- A toy robot's right arm with a hooked hand, posed by a child.
- Datum: the hinge axis, which runs fore and aft; x outward, z up, in mm, with the arm hanging.
- It snaps into a fork 4.8 wide with a 2.6 hole through each cheek. Level with the holes, its mouth flares from 4.8 at x = 1.6 to 5.7 at x = 2.8. The cheeks can spring open 0.8 each once, and must stay pressed apart by about 0.1 each to hold the pose.
- The fork's floor is at x = -5.05 and stops the hanging arm. It slopes through (-4.3, 4.2) and (-3.5, 5.6) to stop the arm raised by 91°.
- The body's wheel arch reaches x = 1.8 below z = -20.
- The hand may reach x = 20.
- Load: 15 N inward on the hand at z = -16.
- Needed: 300,000 a year, cheap, in a colour that needs no paint.

15 N at 16 mm is 240 N·mm about the hinge. A flat heel on the root meets the fork's floor down to 4.6 mm below the axis and takes it with 52 N.

I mould the arm in coloured ABS. A solid arm would sink and cool slowly, so it is a curved I-section, cored from front and back to a 1.2 mm web, with flanges about as thick. These lie some 4 mm apart and see roughly 10 MPa. The mould parts through the web.

The root is 4.7 mm wide. Its 2.5 mm pips stand 0.8 mm past each side of the fork's gap; they are ramped on the way in and square where they hold. Raised pads round them press each cheek out by 0.12 mm, and that is the friction. It leaves the pips 0.68 mm deep in the cheeks.

The hand is 8.6 mm wide, pocketed, with three fingers stepped by 0.3 mm. Its inner edge stays at x = 2, just clear of the wheel arch.

CAD program (build123d, mm):

```python
"""Right arm."""

import functools
from math import radians, tan
from build123d import *

DRAFT = 1.0
RIB_DRAFT = 0.6
PLAY = 0.1
SIDES = (-1, 1)
HINGE_D = 2.6
ROOT_R = 5
ROOT_W = 4.7
FORK_GAP = ROOT_W + PLAY
PIP_CATCH = 0.8
PIP_RAMP = (1.2, 0.45)
RUB_D, CHEEK_SPREAD, HEEL = 4, 0.12, 4.6
ARM_W, ARM_WIDE_FROM, HAND_W, ARM_PARTING, ARM_WEB = 5.6, 7.5, 8.6, 1.4, 1.2
ARM_OUTER = [(2.4, ROOT_R), (9, 0.6), (13.1, -9), (13.1, -14.2)]
ARM_INNER = [(9.3, -15.2), (7.9, -6.8), (3.8, -2.3)]
ARM_CHANNEL = [(2.2, 3.8), (8.2, -0.2), (11.95, -9.1), (11.95, -12.2), (10.4, -12.6), (8.9, -6.2), (4, -0.8), (2.4, -1), (2.5, 1)]
ROOT_POCKET = [(-3.8, -3.1), (-2.3, -2.6), (-2.3, 1), (-1, 2.3), (1, 2.3), (1, 3.9), (-1.4, 3.7), (-3.5, 1.8)]
HAND = [(14.5, -12.6), (14.8, -16), (14.5, -19.2), (13.4, -19.3), (6.4, -23.7), (2.1, -22.3), (2, -21), (3.1, -20.6), (6, -21.3), (9, -19.2), (8.9, -14.3)]
HAND_POCKET = [(13.4, -14.1), (13.4, -18.1), (10.3, -20), (10.1, -15.1)]
FINGER, FINGER_STEP = [(14.3, -18.7), (6.4, -23.7), (2.5, -22.4), (2.7, -21.5), (6.2, -22.3), (13.6, -17.7)], 0.3


def plane_at(axis, at):
    """Sketch planes: X takes (y, z), Y takes (x, z), Z takes (x, y)."""
    return {"X": Plane.YZ.offset(at), "Y": Plane.XZ.offset(-at), "Z": Plane.XY.offset(at)}[axis]


def pulled(sketch, axis, start, end, draft=0.0):
    """A sketch extruded along an axis; a positive draft narrows it toward the end."""
    face = sketch.faces()[0]
    length = (end - start) * (-1 if axis == "Y" else 1)
    solid = Solid.extrude(face, (0, 0, abs(length)))
    if draft:
        solid = solid.draft([f for f in solid.faces() if abs(f.normal_at().Z) < 0.5], Plane.XY, draft)
    return plane_at(axis, start) * (solid if length > 0 else solid.mirror(Plane.XY))


def prism(axis, points, start, end, draft=0.0, corner=0.0):
    with BuildSketch() as outline:
        Polygon(*points, align=None)
        if corner:
            fillet(outline.vertices(), corner)
    return pulled(outline.sketch, axis, start, end, draft)


def rod(axis, at, d, start, end, draft=0.0):
    """A round pin of diameter d at its start; a positive draft narrows it toward the end."""
    way = {"X": Vector(1, 0, 0), "Y": Vector(0, 1, 0), "Z": Vector(0, 0, 1)}[axis] * (1 if end > start else -1)
    base = Plane(plane_at(axis, start).from_local_coords(at), x_dir=(0, 1, 0) if axis == "Z" else (0, 0, -1), z_dir=way)
    length = abs(end - start)
    return Solid.make_cone(d / 2, d / 2 - length * tan(radians(draft)), length, base) if draft else Solid.make_cylinder(d / 2, length, base)


def turned(points):
    """A solid of revolution about Z from (radius, z)."""
    with BuildPart() as solid:
        with BuildSketch(Plane.XZ):
            Polygon(*points, align=None)
        revolve(axis=Axis.Z)
    return solid.part


@functools.cache
def make_right_arm():
    """About its hinge, which lies along y."""
    with BuildSketch() as bow:
        with BuildLine():
            ThreePointArc(*ARM_OUTER[:3])
            Polyline(*ARM_OUTER[2:], ARM_INNER[0])
            ThreePointArc(*ARM_INNER)
            Polyline(ARM_INNER[-1], (0, -3), (-ROOT_R, -HEEL), (-ROOT_R, 0))  # the heel stops the arm as it hangs
            RadiusArc((-ROOT_R, 0), (0, ROOT_R), ROOT_R)
            Line((0, ROOT_R), ARM_OUTER[0])
        make_face()
    with BuildSketch() as channel:
        with BuildLine():
            ThreePointArc(*ARM_CHANNEL[:3])
            Polyline(*ARM_CHANNEL[2:5])
            ThreePointArc(*ARM_CHANNEL[4:7])
            Polyline(*ARM_CHANNEL[6:], ARM_CHANNEL[0])
        make_face()
    r, pad, tip, (run, rise) = (HINGE_D - PLAY) / 2, FORK_GAP / 2 + CHEEK_SPREAD, FORK_GAP / 2 + PIP_CATCH, PIP_RAMP
    with BuildPart() as arm:
        for s in SIDES:
            add(pulled(bow.sketch, "Y", ARM_PARTING, s * ARM_W / 2, DRAFT))
        for s in SIDES:
            add(rod("Y", (0, 0), 2 * ARM_WIDE_FROM, s * ROOT_W / 2, s * 5), mode=Mode.SUBTRACT)
        add([prism("Y", HAND, ARM_PARTING, s * HAND_W / 2, DRAFT, 0.4) for s in SIDES])
        for steps, end in ((1, -HAND_W / 6), (2, HAND_W / 2)):  # three fingers, each a step longer than the one behind
            add(prism("Y", [(x, z - steps * FINGER_STEP) for x, z in FINGER], ARM_PARTING, end, DRAFT, 0.3))
        for s in SIDES:
            web = ARM_PARTING + s * ARM_WEB / 2 - 0.3
            add(pulled(channel.sketch, "Y", web, s * 5, -RIB_DRAFT), mode=Mode.SUBTRACT)
            add(prism("Y", HAND_POCKET, s * 5, web, DRAFT, 0.3), mode=Mode.SUBTRACT)
            add(prism("Y", ROOT_POCKET, s * 3, web, DRAFT), mode=Mode.SUBTRACT)
            add(Rot(-90 * s, 0, 0) * turned([(0, 2), (RUB_D / 2 + 0.3, 2), (RUB_D / 2 + 0.3, ROOT_W / 2), (RUB_D / 2 - 0.2, pad), (0, pad)]))  # spreads the cheek, whose spring holds the pose
            add(rod("Y", (0, 0), 2 * r, s * 2, s * tip) & prism("Z", [(-r - 0.1, 0), (-r - 0.1, s * (tip - rise)), (run - r - 0.1, s * tip), (2 * r, s * tip), (2 * r, 0)], -2, 2))  # the pip is ramped on its way in, and square where it bears
    return arm.part


result = make_right_arm()
```
